Three fingers of a rover's gripper, 120 degrees apart, hinge on one central piece. Heights run forward from its rear face. The fingers are 8 mm thick and turn on 3 mm pins, 27 mm from the axis at height 11; each loads its pin with up to 450 N. An 8 mm screw on the axis closes them, pulling forward with 900 N. Its collar, 14 mm across, ends at height 10 against a thrust bearing (8 x 16 x 5); a 688 bearing (8 x 16 x 5) guides it, with a clip just beyond at 21.5. A set screw in the collar, at height 7, must be reached from the side. The motor sits on the rear face: 16 mm pilot, three M3 threads on a 22 mm circle, midway between the fingers. There too, 27 mm out, stand three 7 mm pillars with M4 threads. The screw's nut comes down to height 26. One a year.

Screw and motor must share one axis, with the finger pins evenly round it, so everything is milled from a single block of 6061.

A 66 mm disc, 5 mm thick, takes the pillars. On it stand three forks, 11 mm high and so up to height 16, with 8.4 mm slots that leave a finger 0.2 mm on each side. Their 4 mm walls hold the pins, pressed into reamed holes: 450 / (2 x 4 x 3) = 19 MPa.

The 29 mm boss in the middle is bored from both ends. The rear bore of 16.05 centres the motor's pilot and holds the thrust bearing; the front one holds the 688. A 1.5 mm web between them takes the screw's pull: 900 N over pi x 16 x 1.5 mm² is 12 MPa in shear.

The motor's screws run through the boss from the front. A 3.4 mm hole at height 7 enters between a fork and a pillar, so that the set screw can be tightened last. At 21.5 mm the boss stays below the nut.

The part in CadQuery (millimetres):

```python
"""Palm."""

import cadquery as cq

CLEAR = {3: 3.4, 4: 4.5, 5: 5.5, 6: 6.6, 8: 9}
LEAD_IN = 0.4
FLOAT = 0.2  # on each side of a finger
BEARINGS = {"688": (8, 16, 5), "6804": (20, 32, 7), "6805": (25, 37, 7), "6904": (20, 37, 9), "6903": (17, 30, 7), "6907": (35, 55, 10), "6813": (65, 85, 10)}
PRESS = 0.02  # the 688's seat is half as much under its ring
HAND_D = 66
HAND_T = 5
PILLAR_R = 27
FINGERS, FINGER_T, FINGER_PIVOT, PIN_D = 3, 8, (27, 11), 3
PALM_BOSS, PALM_HIGH, FORK_HIGH, FORK_WALL, FORK_IN = 29, 21.5, 16, 4, 21.5
THRUST, THRUST_Z = (8, 16, 5), 10  # F8-16M, 5 kN static, takes the pull of closing
FORK_GAP = FINGER_T + 2 * FLOAT
GRIP_PCD = 22
SCREW_SET = 7
ACCESS_TURN = 30  # where a hole in the palm, between a fork and a pillar, leads to the set screw
FORK_WIDE = FORK_GAP + 2 * FORK_WALL
FORK_LONG = HAND_D / 2 - FORK_IN
FORK_MID = (FORK_IN + HAND_D / 2) / 2
EYE_D = 13


def around(count, radius, start=0, z=0):
    """A workplane at height z with points spaced evenly on a circle."""
    return cq.Workplane("XY", origin=(0, 0, z)).polarArray(radius, start, 360, count)


forks = (
    around(FINGERS, FORK_MID, z=HAND_T)
    .rect(FORK_LONG, FORK_WIDE)
    .extrude(FORK_HIGH - HAND_T)
    .cut(around(FINGERS, FORK_MID, z=HAND_T).rect(FORK_LONG, FORK_GAP).extrude(FORK_HIGH - HAND_T))
    .intersect(cq.Workplane("XY").circle(HAND_D / 2).extrude(FORK_HIGH))
)

# Flat-bottomed seats with lead-ins, and the eye between them
thrust_r, thrust_top = (THRUST[1] + 0.05) / 2, THRUST_Z + THRUST[2]
bearing_r, bearing_low = (BEARINGS["688"][1] - PRESS / 2) / 2, PALM_HIGH - BEARINGS["688"][2]
bore = (
    cq.Workplane("XZ")
    .polyline([
        (0, 0),
        (thrust_r + LEAD_IN, 0),
        (thrust_r, LEAD_IN),
        (thrust_r, thrust_top),
        (EYE_D / 2, thrust_top),
        (EYE_D / 2, bearing_low),
        (bearing_r, bearing_low),
        (bearing_r, PALM_HIGH - LEAD_IN),
        (bearing_r + LEAD_IN, PALM_HIGH),
        (0, PALM_HIGH),
    ])
    .close()
    .revolve(360, (0, 0, 0), (0, 1, 0))
)

pillar_holes = around(FINGERS, PILLAR_R, 180 / FINGERS).circle(CLEAR[4] / 2).extrude(HAND_T)
motor_holes = around(FINGERS, GRIP_PCD / 2, 180 / FINGERS).circle(CLEAR[3] / 2).extrude(PALM_HIGH)

# A reamed pin hole through each of the three forks
pin_hole = cq.Workplane("XZ").center(*FINGER_PIVOT).circle((PIN_D - 0.02) / 2).extrude(FORK_WIDE / 2, both=True)

access_deep = (PALM_BOSS - THRUST[1]) / 2 + 0.5
access = (
    cq.Workplane("YZ", origin=(PALM_BOSS / 2 - access_deep, 0, SCREW_SET))
    .circle(CLEAR[3] / 2)
    .extrude(access_deep)
    .rotate((0, 0, 0), (0, 0, 1), ACCESS_TURN)
)

palm = (
    cq.Workplane("XY")
    .circle(HAND_D / 2)
    .extrude(HAND_T)
    .union(forks)
    .union(cq.Workplane("XY").circle(PALM_BOSS / 2).extrude(PALM_HIGH))
    .cut(bore)
    .cut(pillar_holes)
    .cut(motor_holes)
    .cut(access)
)
for k in range(FINGERS):
    palm = palm.cut(pin_hole.rotate((0, 0, 0), (0, 0, 1), 360 * k / FINGERS))

result = palm
```
